We need one structural piece that can serve in four places of a toy robot built from 8 mm blocks: both sides of the chassis, the chest and the shoulders. That makes 200,000 a year.

Take its centre as datum, x along and y across. Pins with a 4.8 mm shank and a 5.9 mm collar join it to its neighbours:
- square to its face at (±24, ±16) and (±8, ±16)
- along y, into both long edges, at x = 0 and ±16
- along x, into both short edges, at y = ±8

Neighbours on either face stand on the 8 mm pitch. In the chassis a turning bush, 7.2 mm in diameter, runs within the thickness of the piece at (16, 0) and is fitted through it from the side. In the shoulders two neck brackets, 7.8 mm thick along x, stand inside the piece at x = ±16 and reach from y = -11.7 to 11.7; the pins through the short edges hold them.

The two chassis sides share about 5 N of upper body. The toy is dropped in use, and this piece must not crack. Children pin it by hand, either way up.

The pins fix a ring round an open middle, so I draw a rectangle of beams 7.4 mm wide and 7.8 mm thick, 55.4 by 39.4 mm outside. The window reaches x = 20.3, which leaves the bush 0.7 mm and each neck bracket 0.4 mm.

Five newtons are nothing for such a section. The drop decides the material: ABS, injection moulded. But in a drop ABS cracks from a notch, and sharp inner corners would give the window four. Each has a radius of 1 mm instead; that still leaves the neck brackets' corners 0.3 mm. It is parted in the middle of its thickness with 1° of draft each way, so both faces are alike and one mould serves all four places.

Holes through the face draw with the mould, and edge holes need slides. On the long sides the two kinds alternate every 8 mm, so they never cross. The short sides carry three edge holes; the middle one is spare. Each hole is 4.9 mm, with a 6.2 mm recess for the pin's collar. Pockets 1.2 mm deep beside the edge holes bare the tube round each and thin the bars a little. Between neighbouring holes 8 - 4.9 = 3.1 mm of plastic or more stays solid; these spots set the cooling time and may sink slightly.

The part in build123d (millimetres):

```python
"""Frame."""

import functools
import math
from build123d import *

PITCH = 8
HALF = PITCH / 2
PLAY = 0.2  # between neighbouring pieces, and of an axle in its hole
DRAFT = 1
HOLE = 4.9
RECESS, RECESS_DEPTH = 6.2, 0.8
BEAM_W, BEAM_T = 7.4, 7.8
WINDOW_R = 1  # in the window's inner corners: ABS cracks from a sharp one
BEVEL_BACK = 7.9
CORNER = BEVEL_BACK + PLAY + BEAM_W / 2
FRONT_Y = -28
REAR_Y = 104
SHAFT_X = 16
FRAME_X, FRAME_Z, RAIL_X = 32, 48, 40
FORK_BAR_Y = -16
FORK_TIE_Y = -8
UPRIGHT_Y, JOINT_Z = 80, 124
WAIST_BACK = 64
SKIRT_Y = -16
SKIRT_Z = 56
ARM_Z, ARM_SPLAY, ARM_L = 160, 20, 88
ARM_BRACE, ARM_BRACE_PINS = (60, 24), (60, 76)
RAIL_A = (0, 16)
NECK_L = 56
X = Vector(1, 0, 0)
Z = Vector(0, 0, 1)


def sin(degrees):
    return math.sin(math.radians(degrees))


def cos(degrees):
    return math.cos(math.radians(degrees))


def tan(degrees):
    return math.tan(math.radians(degrees))


def polar(radius, degrees):
    return radius * cos(degrees), radius * sin(degrees)


def at(origin, x=X, y=None, z=Z):
    """The place whose x axis, and y or z axis, point as given."""
    return Plane(Vector(origin), x, z if y is None else x.cross(y)).location


def rectangle(length, width, radius=0, centre=(0, 0)):
    with BuildSketch() as outline:
        with Locations(centre):
            RectangleRounded(length, width, radius) if radius else Rectangle(length, width)
    return outline.sketch


def polygon(corners):
    with BuildSketch() as outline:
        with BuildLine():
            Polyline(*corners, close=True)
        make_face()
    return outline.sketch


def bars(paths, width=BEAM_W):
    """The outline of round-ended bars along their centre lines."""
    with BuildSketch() as outline:
        for path in paths:
            for a, b in zip(path, path[1:]):
                SlotCenterPoint(((a[0] + b[0]) / 2, (a[1] + b[1]) / 2), b, width)
    return outline.sketch


def drafted(sketch, height, angle=DRAFT, base=0):
    """A sketch raised from z = base (lowered, if the height is negative) with its walls leaning in."""
    with BuildPart() as block:
        extrude(sketch, abs(height), dir=Z)
        draft([f for f in block.faces() if abs(f.normal_at().Z) < 0.5], Plane.XY, angle)
    return Pos(0, 0, base) * (block.part if height > 0 else block.part.mirror(Plane.XY))


def slab(sketch, thickness=BEAM_T, angle=DRAFT):
    """A flat body that is parted in its middle."""
    with BuildPart() as flat:
        add(drafted(sketch, thickness / 2, angle))
        mirror(about=Plane.XY)
    return flat.part


def lathed(profile, axis=Axis.Z):
    """A round body from its half section: (radius, z) about Z, or (x, radius) about X."""
    with BuildPart() as round_body:
        with BuildSketch(Plane.XZ):
            add(polygon(profile))
        revolve(axis=axis)
    return round_body.part


def post(diameter, start, end):
    """A drafted round post, or the core of a hole, that narrows from z = start to z = end."""
    return lathed([(0, start), (diameter / 2, start), (diameter / 2 - abs(end - start) * tan(0.7), end), (0, end)])


@functools.cache
def pin_hole(far_recess=True, flare=0):
    """The system's hole along z, with a recess for a pin's collar or lip and a lead-in at each end."""
    r, floor = HOLE / 2, BEAM_T / 2 - RECESS_DEPTH
    mouth = [(r + flare, floor - 0.2), (r + 0.1, floor), (RECESS / 2 - 0.1, floor), (RECESS / 2 + 0.03, floor + 1.3), (0, floor + 1.3)]
    far = [(a, -z) for a, z in reversed(mouth)] if far_recess else [(0, -floor - 0.05), (r, -floor - 0.05)]
    return lathed(far + ([(r, -0.3)] if flare else []) + mouth)


def row(count, start=(0, 0), step=(PITCH, 0)):
    return [(start[0] + k * step[0], start[1] + k * step[1]) for k in range(count)]


def layout(paths, holes, side=(), cored=()):
    """A beam's centre lines, the holes through its flat, its cross holes as (x, y, way out), and where it is cored out."""
    return {"paths": paths, "holes": holes, "side": list(side), "cored": list(cored)}


def straight(count, side=()):
    holes = row(count)
    return layout([[holes[0], holes[-1]]], [h for k, h in enumerate(holes) if k not in side], [(*holes[k], 0, 1) for k in side])


ARM_OUT, ARM_BACK = Vector(cos(ARM_SPLAY), sin(ARM_SPLAY)), Vector(-sin(ARM_SPLAY), cos(ARM_SPLAY))
ARM_FRONT = Vector(*ARM_BRACE, ARM_Z) + ARM_OUT * RAIL_A[1] - ARM_BACK * ARM_BRACE_PINS[0]
BRACE_REAR = tuple(Vector(ARM_BRACE) + ARM_BACK * (ARM_BRACE_PINS[1] - ARM_BRACE_PINS[0]))[:2]
JOINT_OFFSET = Vector(FRAME_X, UPRIGHT_Y, JOINT_Z) - ARM_FRONT
TAIL_S = JOINT_OFFSET.dot(ARM_BACK)
ROD_SLANT = math.degrees(math.atan2(-JOINT_OFFSET.dot(ARM_OUT), -JOINT_OFFSET.Z))
TAIL_L = TAIL_S - ARM_L - 3 * HALF
TAIL_PIN = polar(PITCH, -90 - ROD_SLANT)
BULKHEAD_LUGS = (-FRAME_X, -SHAFT_X, SHAFT_X, FRAME_X)
BEAMS = {
    **{f"Beam {count}": straight(count) for count in (3, 4, 5, 7, 9, 11)},
    "Cross block": straight(2, [1]),
    "Bent beam": layout([[(0, 0), (64, 0), (64, 16)]], row(9) + row(2, (64, PITCH), (0, PITCH))),
    "Side rail": layout([[(FRONT_Y, 0), (REAR_Y, 0)]], [(y, 0) for y in (FRONT_Y, *range(FORK_BAR_Y, REAR_Y + 1, PITCH)) if y != UPRIGHT_Y], [(UPRIGHT_Y, 0, 0, 1)], [((FRONT_Y + FORK_BAR_Y) / 2, 0)]),
    "Neck strut": layout([[(0, 0), (NECK_L, 0)]], [(s, 0) for s in (8, 24, 40, 48)], [(16, 0, 0, 1), (32, 0, 0, 1)]),
    "Neck bracket": layout([[(-16, -PITCH), (0, -PITCH), (0, PITCH)]], row(3, (-16, -PITCH)), [(0, PITCH, -1, 0)]),
    "Frame": layout([[(-24, -16), (24, -16), (24, 16), (-24, 16), (-24, -16)]], [(x, y) for x in (-24, -8, 8, 24) for y in (-16, 16)],
                    [(x, 16 * k, 0, k) for x in (-16, 0, 16) for k in (-1, 1)] + [(24 * k, y, k, 0) for y in (-8, 0, 8) for k in (-1, 1)]),
    "Bulkhead": layout([[(-FRAME_X, 0), (FRAME_X, 0)]] + [[(x, 0), (x, PITCH)] for x in BULKHEAD_LUGS], row(9, (-FRAME_X, 0)) + [(x, PITCH) for x in BULKHEAD_LUGS]),
    "Gear corner": layout([[(0, CORNER), (CORNER, CORNER), (CORNER, 0)], [(CORNER, PITCH), (16, PITCH)]], [], [(0, CORNER, 0, 1), (CORNER, 0, 1, 0), (16, PITCH, 1, 0)], [(7, CORNER)]),
    "Gear fork": layout([[(-24, 0), (24, 0), (24, FORK_BAR_Y), (-24, FORK_BAR_Y), (-24, 0)], [(0, 0), (0, FORK_BAR_Y)]],
                        [(x, y) for x in (-24, 0, 24) for y in (0, FORK_BAR_Y)] + [(0, FORK_TIE_Y), (-8, FORK_BAR_Y), (8, FORK_BAR_Y)],
                        [(x, 0, 0, 1) for x in (-SHAFT_X, -8, 8, SHAFT_X)] + [(24 * k, FORK_TIE_Y, k, 0) for k in (-1, 1)], [(0, FRONT_Y + 5.8)]),
    "Tee beam": layout([[(-16, 0), (16, 0)], [(0, 0), (0, PITCH)]], row(5, (-16, 0)) + [(0, PITCH)]),
    "Waist post": layout([[(FRAME_X, 16), (FRAME_X, 24), (RAIL_X, 24), (RAIL_X, 56)]], [(FRAME_X, 16), (FRAME_X, 24)] + row(5, (RAIL_X, 24), (0, PITCH))),
    "Waist beam": layout([[(8, 0), (24, 0), (RAIL_X, 16), (RAIL_X, WAIST_BACK), (FRAME_X, UPRIGHT_Y)]],
                         row(3, (8, 0)) + row(2, (29.3, 5.3), (5.4, 5.4)) + row(7, (RAIL_X, 16), (0, PITCH)) + row(2, (FRAME_X, UPRIGHT_Y), (HALF, -PITCH))),
    "Skirt bracket": layout([[(0, FRAME_Z), (0, SKIRT_Z), (SKIRT_Y, SKIRT_Z)]], row(3, (SKIRT_Y, SKIRT_Z)), [(0, FRAME_Z, 1, 0)]),
    "Shoulder brace": layout([[(RAIL_X, 16), (RAIL_X, 48)], [(RAIL_X, 24), ARM_BRACE, BRACE_REAR, (RAIL_X, 40)]],
                             row(5, (RAIL_X, 16), (0, PITCH)) + [(50, 24), ARM_BRACE, BRACE_REAR, (47.3, 39.5), (57.3, 31.5)]),
    "Tail beam": layout([[(0, -16), (0, 16)], [(0, 0), TAIL_PIN]], [(0, -16), (0, 0), (0, 8), (0, 16), TAIL_PIN], cored=[(0.7, -10.4)]),
    "Tail bracket": layout([[(0, 0), (0, CORNER), (TAIL_L, CORNER)], [(TAIL_L - CORNER, CORNER), (TAIL_L - CORNER, 0)]], [(TAIL_L - CORNER, CORNER)],
                           [(0, 0, -1, 0), (0, 8, -1, 0), (TAIL_L - CORNER, 0, 1, 0), (TAIL_L, CORNER, 0, 1)], [(TAIL_L - 6, CORNER), (TAIL_L - CORNER, CORNER / 2)]),
    "Arm hub": layout([[(0, -PITCH), (0, PITCH)], [(0, 0), (-PITCH, 0)]], [(0, 0), (0, -PITCH), (0, PITCH), (-PITCH, 0)]),
}


def cross_hole_place(x, y, dx, dy):
    return at((x, y), Vector(dx, dy).cross(Z), z=Vector(dx, dy))


@functools.cache
def cross_hole_coring():
    """About a cross hole along y: the pockets that leave its tube in view, and the far recess, which is open along the pull."""
    with BuildPart() as coring:
        add(drafted(rectangle(5.6, 3.6), -1.4, base=BEAM_T / 2 + 0.2))
        Cylinder(3.45, PITCH, rotation=(90, 0, 0), mode=Mode.SUBTRACT)
        add(drafted(rectangle(RECESS - PLAY, 1, centre=(0, RECESS_DEPTH - BEAM_T / 2 - 0.5)), HALF, -DRAFT))
        mirror(about=Plane.XY)
    return coring.part


@functools.cache
def beam(name, extra=None):
    plan = BEAMS[name]
    with BuildSketch() as outline:
        add(bars(plan["paths"]))
        if extra:
            add(extra)
        for x, y, dx, dy in plan["side"]:  # an end that holds a cross hole is square
            if any((x, y) in (path[0], path[-1]) for path in plan["paths"]):
                add(rectangle(BEAM_T if dy else BEAM_W, BEAM_W if dy else BEAM_T, 0.4, (x, y)))
    with BuildPart() as part:
        add(slab(outline.sketch))
        if plan["holes"]:
            with Locations(*plan["holes"]):
                add(pin_hole(), mode=Mode.SUBTRACT)
        for point in plan["cored"]:
            with Locations(at(point, z=Z), at(point, z=-Z)):
                add(post(3, HALF, 0.8), mode=Mode.SUBTRACT)
        if plan["side"]:
            with Locations(*[at((x, y), Vector(dx, dy).cross(Z)) for x, y, dx, dy in plan["side"]]):
                add(cross_hole_coring(), mode=Mode.SUBTRACT)
            with Locations(*[cross_hole_place(*hole) for hole in plan["side"]]):
                add(pin_hole(False), mode=Mode.SUBTRACT)
    return part.part


def make_frame():
    """A ring of beams round a window with rounded corners"""
    length, width = 48, 32  # between the beams' centre lines
    with BuildSketch() as ring:
        add(rectangle(length, width))
        add(rectangle(length - BEAM_W, width - BEAM_W, WINDOW_R), mode=Mode.SUBTRACT)
    return beam("Frame", ring.sketch)


result = make_frame()
```
